- Closes the right side of a racing quadcopter's body, between two plates 17 mm apart. It carries no thrust but takes side knocks in crashes.
- Datum: craft centre on the lower plate's upper face; +x right, +y to the tail, z up, mm.
- Lower plate, 2 thick: 2.2 holes at (17.3, −55.5), (23, ±39.3); slots 1.6 wide, 7 straight, along y at (17.9, ±8).
- Upper plate, underside: 2.2 holes, 1.3 deep, at (19.2, −55.5), (17.6, ±16).
- Inside stand hexagon posts, 5 across flats, at (22.3, ±33.1), (19.4, ±45.5).
- Two arms pass out between y 30 and 50.5, front and rear, and hang down to z 8.6.
- A Micro-USB socket faces out at y 0, z 7.5, its mouth at x 15.7. The plug's grip is 10.6 × 8.5.
- The nose shell ends at y −61.2 and the tail shell begins at y 51.6; the skirt fills the side between them.
- No screws to spare, by mass. 5,000 a year.

Side knocks call for a tough plastic, so the skirt is polycarbonate with a 1.3 mm wall, which thins to about 1.0 mm where it slants most: at the foot near the nose, and at the top edge beside the arm notches. It needs no screws: three pegs and two tabs stand in the lower plate, three pegs in the upper, and closing the plates traps it. The lower pegs and tabs are 1.8 mm long, so they stay inside the 2 mm plate; the upper ones are 1.1 mm, short of their holes' floors.

The wall bulges round the posts, draws in between them, and bows outward at mid-height. A mould that opened upward would catch on that bow, so it opens sideways. The ventilation slots and the USB window then form without slides.

The USB socket lies about 4 mm behind the wall, too deep for a plug's tip alone. The window is therefore 11.2 × 9 mm and admits the whole grip. The arm notches reach down to z 8.4, which leaves 0.2 mm under the arms.

CAD program (CadQuery, mm):

```python
"""Right skirt."""

import math
import cadquery as cq

SHEET = 2
BUTTON_HEAD = 1.4  # the body stands on the heads of its lower screws
POST_H = 15
Z_DECK = BUTTON_HEAD + SHEET
Z_ARM = Z_DECK + POST_H
Z_TOP = Z_ARM + SHEET
BODY_H = Z_TOP - Z_DECK
TAB_X = 17.9
TAB_Y = 8
TAB_L = 7
TAB_T = 1.1
TAB_H = 1.8
PEG_D = 2
FOOT_PEGS, HEAD_PEGS = [(17.3, -55.5), (23, -39.3), (23, 39.3)], [(19.2, -55.5), (17.6, -16), (17.6, 16)]  # the right skirt's, in the bottom and the top plate
LUG_W = 3
LUG_T = 1.3
HEAD_PEG_H = 1.1
SHELL_WALL = 1.3
SKIRT = [(-61, 17.4, 21.2, 21.2), (-56, 19.8, 24.4, 22), (-51, 22.2, 26.5, 22.7), (-45, 24.2, 27.2, 23.8), (-39, 25.8, 27.4, 25.2), (-33, 26.8, 27.4, 26.6),
         (-28, 24.4, 25.4, 23), (-23, 20.6, 22.2, 20.6), (-18, 18.8, 21.1, 20.1), (-12, 18.6, 21, 20.1), (-4, 18.6, 21, 20.1), (4, 18.6, 21, 20.1), (12, 18.6, 21, 20.1),
         (18, 18.8, 21.1, 20.1), (23, 20.6, 22.2, 20.6), (28, 24.4, 25.4, 23), (33, 26.8, 27.4, 26.6), (39, 25.8, 26.6, 25.2), (45, 24.2, 25, 23.8), (51.2, 22.2, 22.8, 22.4)]
ARM_NOTCH = (29.3, 51.4, 6.6)  # from, to, depth below the posts' tops
SKIRT_SLOTS, SKIRT_SLOT = (-12, 12), (7, 2)  # y of the two slots in each skirt; their length and height
USB_WINDOW = (11.2, 9, 2)  # in the right skirt, for the 10.6 x 8.5 grip of a Micro-USB plug
SPACER_H = 2.5
PILLAR_H = 5
POWER_T = 1.2
Z_POWER = Z_DECK + SPACER_H
Z_FLIGHT = Z_POWER + POWER_T + PILLAR_H
USB_MOUTH_H = 1.85
USB_WALL = 0.3
USB_Z = Z_FLIGHT - USB_WALL - USB_MOUTH_H / 2


def even(rows, count):
    """Rows at even steps on curves that pass through the given ones and never overshoot them, so that a loft doesn't bulge."""
    steps = [math.dist(a, b) for a, b in zip(rows, rows[1:])]
    rates = [[(v - u) / h for u, v in zip(a, b)] for a, b, h in zip(rows, rows[1:], steps)]
    slopes = [rates[0], *([2 * p * q / (p + q) if p * q > 0 else 0 for p, q in zip(a, b)] for a, b in zip(rates, rates[1:])), rates[-1]]
    out = []
    for i in range(count):
        s, k = i * sum(steps) / (count - 1), 0
        while k < len(steps) - 1 and s > steps[k]:
            s, k = s - steps[k], k + 1
        t, h = s / steps[k], steps[k]
        out.append([(1 + 2 * t) * (1 - t) ** 2 * a + t * (1 - t) ** 2 * h * p + t * t * (3 - 2 * t) * b + t * t * (t - 1) * h * q
                    for a, b, p, q in zip(rows[k], rows[k + 1], slopes[k], slopes[k + 1])])
    return out


SKIRT_ROWS = even(SKIRT, 40)


def skirt_arc(k, part):
    """Row k's curve on the outside (part 0), the inside (1) or between them."""
    y, foot, belly, top = SKIRT_ROWS[k]
    before, after = SKIRT_ROWS[max(k - 2, 0)], SKIRT_ROWS[min(k + 2, len(SKIRT_ROWS) - 1)]
    inset = part * SHELL_WALL * math.hypot(1, (after[2] - before[2]) / (after[0] - before[0]), (2 * belly - foot - top) / BODY_H)
    points = [cq.Vector(x - inset, y, z) for x, z in ((foot, 0), (belly, BODY_H / 2), (top, BODY_H))]
    return cq.Edge.makeSpline(points, parameters=[0, 1, 2])


def skirt_section(k):
    outer, inner = skirt_arc(k, 0), skirt_arc(k, 1)
    return cq.Wire.assembleEdges([
        outer,
        cq.Edge.makeLine(outer.endPoint(), inner.endPoint()),
        inner,
        cq.Edge.makeLine(inner.startPoint(), outer.startPoint()),
    ])


def skirt_edge(y, top):
    """x of the outside at the foot or the top."""
    a, b = next(pair for pair in zip(SKIRT_ROWS, SKIRT_ROWS[1:]) if pair[1][0] >= y)
    column = 3 if top else 1
    return a[column] + (b[column] - a[column]) * (y - a[0]) / (b[0] - a[0])


def skirt_lugs():
    """Lugs inside the wall, each with a peg that stands in a plate."""
    lugs = cq.Workplane()
    for top, pegs, level, way, height in ((False, FOOT_PEGS, 0, -1, TAB_H), (True, HEAD_PEGS, BODY_H, 1, HEAD_PEG_H)):
        for x, y in pegs:
            front, rear, tip = y - LUG_W / 2, y + LUG_W / 2, x - LUG_W / 2
            corners = [(tip, front + 0.1), (skirt_edge(front, top) - 0.3, front), (skirt_edge(rear, top) - 0.3, rear), (tip, rear - 0.1)]
            lug = (
                cq.Workplane(origin=(0, 0, level))
                .polyline(corners).close()
                .extrude(-way * LUG_T)
                .edges("|Z and <X").fillet(1.2)
            )
            peg = (
                cq.Workplane(origin=(x, y, level))
                .circle(PEG_D / 2)
                .extrude(way * height)
                .faces(">Z" if top else "<Z").chamfer(0.3)
            )
            lugs = lugs.add(lug.union(peg).val())
    return lugs.combine()


def skirt():
    start, end, depth = ARM_NOTCH
    shell = cq.Workplane(obj=cq.Solid.makeLoft([skirt_section(k) for k in range(len(SKIRT_ROWS))]))

    notch_z = POST_H - depth
    for y0, y1 in ((-end, -start), (start, end + 5)):
        notch = (
            cq.Workplane(origin=(0, y0, notch_z))
            .box(30, y1 - y0, BODY_H + 1 - notch_z, centered=False)
            .edges("|X and <Z").fillet(1.5)
        )
        shell = shell.cut(notch)

    slots = (
        cq.Workplane("YZ")
        .pushPoints([(y, BODY_H / 2) for y in SKIRT_SLOTS])
        .slot2D(*SKIRT_SLOT)
        .extrude(30)
    )
    length, height, radius = USB_WINDOW
    window = (
        cq.Workplane("YZ", origin=(0, 0, USB_Z - Z_DECK))
        .rect(length, height)
        .extrude(30)
        .edges("|X").fillet(radius)
    )
    shell = shell.cut(slots).cut(window)

    # tabs that stand in the bottom plate
    tabs = (
        cq.Workplane(origin=(0, 0, -TAB_H))
        .pushPoints([(TAB_X, y) for y in (-TAB_Y, TAB_Y)])
        .rect(TAB_T, TAB_L)
        .extrude(TAB_H)
    )
    return shell.union(tabs).union(skirt_lugs())


result = skirt()
```
